Could you take the outer frame of our bench stirrer? It surrounds the housing, keeps a loose glass top in place and comes off by hand. Millimetres, heights from the bench.

Outline O is a disc of R67.5 with a nose of R83.5, flanks 59.2 off the axis closing at 12°, coves of R18 between disc and flanks, and nose corners of R3.

- Glass: top at 30, 3 thick, edge 0.3 outside O, with eight bevelled ears 0.6 prouder.
- Lid: edge 0.3 outside O; twelve upward ledges at 25.5, 1 deep and 3 wide, evenly spaced astride the rear; skirt's underside at 17.5; four lugs 1 proud, 1/9 and 1/3 round from the rear.
- Housing wall: 1.5 inside O, nose corners R5.5. Its front leans in 31°, to R75.35 at bench level.
- Power plug: 10 body, rear, height 12.

People lift the 6.7 N unit by this frame. Upside down, it holds housing (5 N) and glass (1.2 N). Spills and ethanol reach it. Room: 170 x 180.

It has to seal against glass, snap on and be pulled off by hand, so it is a soft TPE of 80 Shore A, injection moulded with a 2.5 mm wall. The soft lip and barbs strip off the steel; only the plug hole needs a slide.

The lip is 0.3 mm tight on the glass, a stretch of 0.3 / 67.5 = 0.44%, and hooks over the ears. Along coves and flanks its tension would lift it off, so there it is moulded 0.3 mm further in.

Ribs 1.5 mm thick centre the housing. Their steps stop under the lid's skirt and carry the unit when it is lifted. Twelve ribs continue up into barbs that catch 0.8 mm over the ledges; upside down each holds about 5 / 12 = 0.4 N.

The hem stays 0.5 mm off the bench, so that the feet carry, and has six recesses 4 mm high for the fingers. The 11 mm plug hole has a funnel that centres the plug.

The model, in build123d:

```python
"""Frame."""

from math import copysign, cos, radians, sin, tan
from build123d import *

FLANK_ANGLE = 12
GLASS = (67.5, 83.5, 59.2, 3, 18)  # its top face
FRAME = (76, 88, 63.8, 2.5, 14)  # at the hem
SEAM = (*GLASS[:3], 7, GLASS[4])  # the housing's wall lies BASE_OUT inside it
LIP_ARCS = [(GLASS[0], -111), (63, -17.5), (GLASS[4], 26), (500, 5)]
HEIGHT = 30
WALL = 2
BASE_Z = 3
FLOOR_Z = BASE_Z + WALL
BEVEL = 0.3
RIM_Z, HEM_Z, FRAME_DRAFT = 29.7, 0.5, 2  # the hem clears the bench, so that the feet carry
JOINT_H, JOINT_ANGLE = 0.3, 65  # the groove round the glass, which ends at the tip of the frame's lip
CHIN_R, CHIN_ANGLE = 78.5, 31  # the undercut of the nose: its radius at bench level, and its lean
ARCH_W, ARCH_H = 88, 4.5  # the recess under the nose
WAVE_W, WAVE_H, WAVE_RAMP, WAVE_R, WAVE_PITCH = 36, 4, 12, 22, 44.5  # the recesses round the hem
WAVES = 6
FRAME_WALL, RIM_T, GRIP, FRAME_PLAY = 2.5, 1.8, 0.3, 0.2  # the lip is stretched on to the edge of the glass by GRIP
LIP_ANGLE = 60  # the lean of the lip's underside
RIBS, RIB_T = 36, 1.5
RIB_PLACES = [k + 0.5 for k in range(RIBS)]  # in pitches from the rear
LEDGE_Z = 25.5
CATCH = 0.8
BARB_ANGLE = 30
BARBS = RIB_PLACES[1::3]  # on every third rib
PLUG_HOLE_D, PLUG_FUNNEL = 11, 1.8  # it centres the plug's body before the barrel reaches the socket
BASE_OUT = 1.5
SKIRT_Z = 17.5
LUG_OUT = 1
BOARD_Z = 18.5
SOCKET_AXIS = 6.5
SOCKET_Z = BOARD_Z - SOCKET_AXIS
UP = (Align.CENTER, Align.CENTER, Align.MIN)


def up(z):
    return Plane.XY.offset(z)


def down(z):
    return Plane((0, 0, z), x_dir=(-1, 0, 0), z_dir=(0, 0, -1))


def backward(y, z):
    return Plane((0, y, z), x_dir=(1, 0, 0), z_dir=(0, 1, 0))


def plan(outline, inset=0):
    disc, nose, flank, corner = (size - inset for size in outline[:4])
    half = flank / cos(radians(FLANK_ANGLE))
    with BuildSketch() as face:
        Circle(nose)
        Polygon((0, -flank / sin(radians(FLANK_ANGLE))), (half, 0), (-half, 0), align=None, mode=Mode.INTERSECT)
        with Locations(Rot(Z=-90)):
            Circle(disc)
        fillet(face.vertices().sort_by(Axis.Y)[2:4], outline[4] + inset)
        fillet(face.vertices().sort_by(Axis.Y)[:2], corner)
    return face.sketch


def lip_plan(outset):
    start, heading = Vector(0, GLASS[0] + outset), Vector(1, 0)
    with BuildSketch() as face:
        with BuildLine():
            for radius, turn in LIP_ARCS:
                arc = JernArc(start, heading, radius - outset * copysign(1, turn), turn)
                start, heading = arc @ 1, arc % 1
            Line(start, (0, start.Y))
            mirror(about=Plane.YZ)
        make_face()
        Circle(GLASS[1] + outset, mode=Mode.INTERSECT)
        fillet(face.vertices().sort_by(Axis.Y)[:2], GLASS[3] + outset)
    return face.sketch


def drafted(plane, face, depth, angle):
    """A prism that narrows away from its plane."""
    with BuildPart() as prism:
        extrude(plane * face, depth)
        draft(prism.faces().filter_by(lambda side: abs(side.normal_at().Z) < 0.5), plane, angle)
    return prism.part


def round_base(pitches):
    """Places on the outline of the housing, X inward, so many pitches of the frame's ribs from the rear."""
    path = plan(SEAM, BASE_OUT).wire()
    rear = path.param_at_point((0, SEAM[0] - BASE_OUT))
    return [Plane(path @ u, x_dir=path % u).location * Rot(Z=90) for u in ((rear + pitch / RIBS) % 1 for pitch in pitches)]


def chin(inset=0):
    """What the undercut of the nose takes away, from a face that lies inset behind the frame's outside."""
    foot, far = CHIN_R - inset / cos(radians(CHIN_ANGLE)), CHIN_R + HEIGHT
    with BuildPart() as ring:
        with BuildSketch(Plane.YZ):
            Polygon((foot, 0), (far, 0), (far, HEIGHT), (foot + HEIGHT * tan(radians(CHIN_ANGLE)), HEIGHT), align=None)
        revolve(axis=Axis.Z)
    return ring.part


def plug_hole(diameter, start):
    """A hole through a rear wall, on the socket's axis; it widens outward."""
    return backward(start, SOCKET_Z) * Cone(diameter / 2, diameter / 2 + 0.7, 20, align=UP, mode=Mode.PRIVATE)


def frame_plug_hole():
    mouth = FRAME[0] - SOCKET_Z * tan(radians(FRAME_DRAFT))
    funnel = Cone(PLUG_HOLE_D / 2, PLUG_HOLE_D / 2 + PLUG_FUNNEL + 1, PLUG_FUNNEL + 1, align=UP, mode=Mode.PRIVATE)
    return plug_hole(PLUG_HOLE_D, mouth - FRAME_WALL - 1) + backward(mouth - PLUG_FUNNEL, SOCKET_Z) * funnel


def frame_recesses():
    with BuildSketch() as wave:
        side = [(WAVE_W / 2 - WAVE_RAMP, WAVE_H), (WAVE_W / 2, 0), (WAVE_W / 2 + 5, 0), (WAVE_W / 2 + 5, -1)]
        Polygon(*side[::-1], *[(-x, z) for x, z in side], align=None)
        fillet([v for v in wave.vertices() if abs(v.X) <= WAVE_W / 2], WAVE_R)
    with BuildPart() as cuts:
        with BuildSketch(Plane.XZ.offset(FRAME[1])), Locations((0, HEM_Z)):
            Trapezoid(ARCH_W, ARCH_H, 90 - CHIN_ANGLE, align=(Align.CENTER, Align.MIN))
        extrude(amount=-30)
        for k in range(WAVES):
            extrude(Pos(Z=HEM_Z) * Rot(Z=(k - (WAVES - 1) / 2) * WAVE_PITCH) * (Plane.XZ.offset(-FRAME[0] - 1) * wave.sketch), 10)
    return cuts.part


def frame_ribs(pitches):
    # They centre the housing, and carry it on steps under the lid's skirt when it is lifted
    with BuildSketch() as rib:
        Rectangle(FRAME[0] - SEAM[0] + BASE_OUT, RIB_T, align=(Align.MAX, Align.CENTER))
    with BuildPart() as ribs:
        with Locations(round_base(pitches)):
            add(Rot(Z=180) * drafted(down(RIM_Z), rib.sketch, RIM_Z - FLOOR_Z - 1, 0.5))
    return ribs.part


def frame_barbs():
    # They ride up the lid's skirt on their slopes and drop in over its ledges, which keeps the frame on
    underside = up(LEDGE_Z + FRAME_PLAY)
    with BuildPart() as barbs:
        add(frame_ribs(BARBS))
        split(bisect_by=underside)
        add(drafted(underside, plan(GLASS, CATCH - BEVEL), RIM_Z - LEDGE_Z, -BARB_ANGLE), mode=Mode.SUBTRACT)
    return barbs.part


def frame_opening():
    """The opening for glass and lid: a lip that lies on the glass's edge, then a bore past the barbs, down to the ribs' steps and the inside of the chin."""
    tip_z, reach = RIM_Z - JOINT_H, GRIP + LUG_OUT + FRAME_PLAY
    tip, foot_z = lip_plan(BEVEL - GRIP), tip_z - reach / tan(radians(LIP_ANGLE))
    with BuildPart() as opening:
        add(drafted(up(tip_z), tip, JOINT_H, -JOINT_ANGLE))
        add(drafted(down(tip_z), tip, tip_z - foot_z, -LIP_ANGLE))
        add(drafted(down(foot_z), lip_plan(BEVEL - GRIP + reach), foot_z, 0.5))
        for kept in chin(FRAME_WALL), frame_barbs(), split(frame_ribs(RIB_PLACES), up(SKIRT_Z), Keep.BOTTOM, mode=Mode.PRIVATE):
            add(kept, mode=Mode.SUBTRACT)
    return opening.part


def frame_hollow():
    """The room under the rim, between the ribs."""
    radius, height = FRAME[0] - FRAME_WALL, RIM_Z - RIM_T
    with BuildPart() as room:
        Cone(radius, radius - height * tan(radians(FRAME_DRAFT)), height, rotation=(0, 0, -90), align=UP)
        add(frame_ribs(RIB_PLACES), mode=Mode.SUBTRACT)
    return room.part


def frame_outside():
    return drafted(up(HEM_Z), plan(FRAME), RIM_Z - HEM_Z, FRAME_DRAFT)


with BuildPart() as frame:
    add(frame_outside())
    fillet(frame.edges().group_by(Axis.Z)[-1], 0.5)
    for room in chin(), frame_opening(), frame_hollow(), frame_recesses(), frame_plug_hole():
        add(room, mode=Mode.SUBTRACT)

result = frame.part
```
